Design the lower shell of a toy quadcopter. It closes the frame from below and carries the battery. Datum: craft centre, z up from the ground, nose at -y.

- Frame: underside at z = 21, body sides at x = ±16, y = -19.6 to 31, with a nose block 14 mm wide reaching y = -30.5. Four 11 mm arms, with webs 8.8 mm across hanging to z = 19, run at 50° from the x axis towards the rotors at (±49, ±48). Half-round engine pods, radius 5.8, sit at x = ±24.7, y = -1.3 to 10.4.
- Fixing: 3.2 mm frame bosses end at z = 19.8 at (±32.3, ±28.1), for 1.4 mm screws.
- Gear covers: radius 10.2 about each rotor, joined to radius 8.4 about a point 8 mm inboard along the arm.
- Cell: 25 x 42 x 9 mm, 20 g, centred at y = 4.1, slid in from behind under rails at z = 20.2. It may swell 15 % and gets warm.
- Door: 1.4 mm thick on a 1.6 mm rod at y = 25.8, z = 21. Its barb, 6 wide and 0.8 deep, catches at x = 4, y = 37.

A hard landing reaches 50 g. Keep 7 mm off the ground. We need 50,000 a year.

The shell has to hold a warm 20 g cell through a 50 g landing, about 10 N on the floor. I mould it in ABS with 1 mm walls, open at the top and tail.

The floor's upper face is at z = 9.8. That leaves 10.4 mm under the rails for a 9 mm cell, enough for 15 % swelling. The underside is 8.8 mm off the ground.

Six slots, 28 x 1.5 mm, let heat out. They leave 14 mm of unbroken floor across the bay under the cell, so the stress is about (10 x 26 / 8) / (14 / 6) = 14 MPa.

Behind the frame the side walls slope down, so fingers reach the cell. The floor runs on to y = 39, with a window for the barb. A rib on each side wall stops the door.

Shallow cups with 0.25 mm play locate the four bosses, and the screw heads sit in recesses. The arm ends are cut back for the gear covers.

The part in build123d (millimetres):

```python
"""Belly."""

import functools
import math
from build123d import *

ROTOR_X, ROTOR_Y, ARM_ANGLE = 49, 48, 50
SEAM = 21
WALL, DRAFT, BOSS_DRAFT = 1, 1, 0.6
ROTORS = {"front right": (-1, -1, -1, 66), "rear right": (-1, 1, 1, -10), "rear left": (1, 1, -1, 22), "front left": (1, -1, 1, -41)}
CLEAR_D = 1.6
BOSS_D = 3.2
CUP_D, CUP_H, CUP_PLAY = 5.2, 0.9, 0.1  # the cup in which a boss of the other shell stands
SHELL_PLAY = 0.25  # in the belly's cups, which stand far apart
BOWL_R = 10.2
BOWL_TAIL_R = 8.4
BOWL_TAIL_U = -8
HULL_W, HULL_FRONT, NOSE_Y, TAIL_Y = 16, -19.6, -23.2, 31
HULL_PLAN = [(6.6, NOSE_Y), (8.2, HULL_FRONT), (13.6, HULL_FRONT), (HULL_W, -16.6)]
CHIN_PLAN, CHIN_H = [(6.8, -30.5), (7.6, -18)], 2.6
ARM_W, ARM_FLAT, ARM_BOTTOM, ARM_U = 11, 6, 17.5, (-12, -60)
ARM_SOLE = 9
NACELLE_X, NACELLE_R, NACELLE_Y, NACELLE_Z = 24.7, 5.8, (-1.3, 10.4), 13.5
BELLY_Z, BAY_W, BAY_FRONT = 8.8, 14.1, -19.1
BELLY_SCREW_U = -26
BELLY_BOSS_Z = 19.8
HEAD_RECESS_D = 3.4
BAY_VENT_X, BAY_VENT_SIZE = (3.6, 7, 10.4), (28, 1.5)
CELL_SIZE, CELL_Y, CELL_Z = (25, 42, 9), 4.1, BELLY_Z + WALL  # 902540 pouch
CELL_END = CELL_Y + CELL_SIZE[1] / 2
PEG_D = 1.6
DOOR_T = 1.4
DOOR_OVERTRAVEL = 0.15
DOOR_STOP_X = 13
HINGE_Y = CELL_END + DOOR_T / 2
LATCH_X = 4
BARB_AT = 10.5
BARB_W = 6
BARB_L = 2.4
KEEPER_W = 2
LATCH_Y = CELL_END + DOOR_T
CATCH_Y = LATCH_Y + BARB_AT
BELLY_END = CATCH_Y + KEEPER_W


def lean(height, angle=DRAFT):
    return abs(height) * math.tan(math.radians(angle))


def polar(radius, angle):
    return radius * math.cos(math.radians(angle)), radius * math.sin(math.radians(angle))


def both_sides(half):
    return [*half, *((-x, y) for x, y in reversed(half))]


def oblong(x0, x1, y0, y1):
    return [(x0, y0), (x1, y0), (x1, y1), (x0, y1)]


def inset(points, by):
    """An anticlockwise polygon with each side moved inward."""
    moved = []
    for before, here, after in zip([points[-1], *points], points, [*points[1:], points[0]]):
        a, b = ((Vector(q) - Vector(p)).normalized().rotate(Axis.Z, 90) for p, q in ((before, here), (here, after)))
        corner = Vector(here) + (a + b) * (by / (1 + a.dot(b)))
        moved.append((corner.X, corner.Y))
    return moved


def polygon(points, plane=Plane.XY):
    return Face(Wire.make_polygon([plane.from_local_coords(tuple(p)) for p in points]))


def level(z):
    return Plane.XY.offset(z)


def egg(radius, tail_radius, tail_u, z):
    """A circle about the propeller shaft and another inboard of it, joined by tangents."""
    normal = math.degrees(math.acos((radius - tail_radius) / tail_u))
    (a, b), (c, d) = polar(radius, normal), polar(tail_radius, normal)
    with BuildSketch(level(z)) as sketch:
        with BuildLine():
            ThreePointArc((a, -b), (radius, 0), (a, b))
            Line((a, b), (tail_u + c, d))
            ThreePointArc((tail_u + c, d), (tail_u - tail_radius, 0), (tail_u + c, -d))
            Line((tail_u + c, -d), (a, -b))
        make_face()
    return sketch.face().moved(Location((0, 0, z)))


def lofted(sections, ruled=True):
    with BuildPart() as body:
        loft(sections, ruled=ruled)
    return body.part


def block(plan, z0, z1, draft=DRAFT):
    """The plan at z0, drawn to z1 with draft."""
    return lofted([polygon(plan, level(z0)), polygon(inset(plan, lean(z1 - z0, draft)), level(z1))])


def post(d, root, tip, at=(0, 0), draft=BOSS_DRAFT):
    """A round boss or core pin, d across at its tip."""
    with BuildPart() as body:
        revolve(polygon([(0, root), (d / 2 + lean(tip - root, draft), root), (d / 2, tip), (0, tip)], Plane.XZ), Axis.Z)
    return body.part.moved(Location((*at, 0)))


def pin(d, z0, z1, at=(0, 0)):
    return post(d, z0, z1, at, draft=0)


def seat(d, mouth, floor, at=(0, 0), lead=0.2, draft=0):
    """A hole with a lead-in at its mouth, d across halfway down."""
    way, taper = math.copysign(lead, floor - mouth), lean(floor - mouth, draft) / 2
    with BuildPart() as body:
        revolve(polygon([(0, mouth), (d / 2 + taper + lead, mouth), (d / 2 + taper, mouth + way), (d / 2 - taper, floor), (0, floor)], Plane.XZ), Axis.Z)
    return body.part.moved(Location((*at, 0)))


def cup(z, at, play=CUP_PLAY):
    """A low ring that locates a boss of the other shell."""
    with BuildPart() as ring:
        add(post(CUP_D, z, z + CUP_H, at))
        add(seat(BOSS_D + play, z + CUP_H, z, at, draft=DRAFT), mode=Mode.SUBTRACT)
    return ring.part


def at_rotor(sx, sy, angle):
    """On a propeller shaft, with X pointing outward at the angle from the craft's X axis."""
    return Location((sx * ROTOR_X, sy * ROTOR_Y, 0), sy * (90 - sx * (90 - angle)))


PODS = [at_rotor(sx, sy, ARM_ANGLE) for sx, sy, _, _ in ROTORS.values()]
SIDES = (1, -1)


def in_pod(pod, u, v=0, z=0):
    return tuple(round(c, 3) for c in (pod * Location((u, v, z))).position)


BELLY_SCREWS = [in_pod(pod, BELLY_SCREW_U)[:2] for pod in PODS]


def arm(z, wall=0, span=ARM_U, sole=ARM_FLAT):
    """Half an arm, from the seam up or down to z. With a wall: the room inside it."""
    way = math.copysign(1, z - SEAM)
    half, flat = ARM_W / 2 - wall, sole / 2 - 0.42 * wall
    top = z - way * wall
    knee = top - way * (half - flat)
    section = both_sides([(half + lean(knee - SEAM, 3), SEAM), (half, knee), (flat, top)])
    with BuildPart() as body:
        extrude(polygon(section, Plane.YZ.offset(span[0])), span[0] - span[1], dir=(-1, 0, 0))
    return body.part


def bowl(*rows):
    """The gear cover's outline, set in by the given amount at each height."""
    return lofted([egg(BOWL_R - by, BOWL_TAIL_R - by, BOWL_TAIL_U, z) for z, by in rows])


def hinge_bore():
    return Solid.make_cylinder(PEG_D / 2 + 0.1, 2 * HULL_W + 2, Plane((-HULL_W - 1, HINGE_Y, SEAM), z_dir=(1, 0, 0)))


@functools.cache
def belly_body(wall=0):
    """The belly's outside, or with a wall the room in it, which is open at the tail."""
    tail = BELLY_END + 0.4 + 2 * wall
    rim = both_sides([*HULL_PLAN[2:], (HULL_W, tail)])
    floor = both_sides([(BAY_W - 1, BAY_FRONT), (BAY_W, BAY_FRONT + 1.25), (BAY_W, tail - 0.4)])
    outer, (front, rear) = NACELLE_X + NACELLE_R, NACELLE_Y
    with BuildPart() as body:
        loft([polygon(inset(rim, wall), level(SEAM)), polygon(inset(floor, wall), level(BELLY_Z + wall))], ruled=True)
        add(block(inset(both_sides([CHIN_PLAN[0], (CHIN_PLAN[1][0], HULL_FRONT + 3)]), wall), SEAM, SEAM - CHIN_H + wall, 12))
        with Locations(*PODS):
            add(arm(ARM_BOTTOM, wall, sole=ARM_SOLE))
        loft([polygon(oblong(-outer + 1.2 * wall, outer - 1.2 * wall, front + wall, rear - wall), level(SEAM)),
              polygon(oblong(-outer + 5 + 0.55 * wall, outer - 5 - 0.55 * wall, front + 0.5 + wall, rear - 1.5 - wall), level(NACELLE_Z + wall))], ruled=True)
    return body.part


def claw_room():
    """What the belly's arm leaves free for the gear cover."""
    return bowl((SEAM, -0.25), (ARM_BOTTOM - 1, 0))


def tail_slope():
    """Behind the frame the bay's sides slope down to the floor, so that fingers reach the cell."""
    with BuildPart() as room:
        extrude(polygon([(TAIL_Y, SEAM), (BELLY_END, CELL_Z + 1.2), (BELLY_END + 3, CELL_Z + 1.2), (BELLY_END + 3, SEAM)], Plane.YZ), HULL_W + 2, both=True)
    return room.part


@functools.cache
def make_belly():
    with BuildPart() as belly:
        add(belly_body())
        add(belly_body(WALL), mode=Mode.SUBTRACT)
        add(tail_slope(), mode=Mode.SUBTRACT)
        with Locations(*PODS):
            add(claw_room(), mode=Mode.SUBTRACT)
        for at in BELLY_SCREWS:
            add(post(CUP_D + 2 * lean(CUP_H, BOSS_DRAFT), ARM_BOTTOM + 0.5, BELLY_BOSS_Z, at))
            add(cup(BELLY_BOSS_Z, at, SHELL_PLAY))
            add(pin(HEAD_RECESS_D, ARM_BOTTOM, BELLY_BOSS_Z - WALL, at), mode=Mode.SUBTRACT)
            add(pin(CLEAR_D, ARM_BOTTOM, BELLY_BOSS_Z, at), mode=Mode.SUBTRACT)
        # The door shuts against a rib on each side wall, just after its barb has dropped in
        for side in SIDES:
            stop = block(oblong(*sorted((side * DOOR_STOP_X, side * HULL_W)), CELL_END - 1.4, CELL_END - DOOR_OVERTRAVEL), CELL_Z - 0.2, SEAM - 3, BOSS_DRAFT)
            add(stop & belly_body(WALL / 2))
        add(hinge_bore(), mode=Mode.SUBTRACT)
        # Vents under the cell, and the window for the door's barb
        with BuildSketch(level(BELLY_Z)):
            with Locations(*[(side * x, CELL_Y) for x in BAY_VENT_X for side in SIDES]):
                SlotOverall(*BAY_VENT_SIZE, rotation=90)
            with Locations((LATCH_X, CATCH_Y + 0.05)):
                Rectangle(BARB_W + 0.8, BARB_L + 0.6, align=(Align.CENTER, Align.MAX))
        extrude(amount=WALL, mode=Mode.SUBTRACT)
    return belly.part


result = make_belly()
```
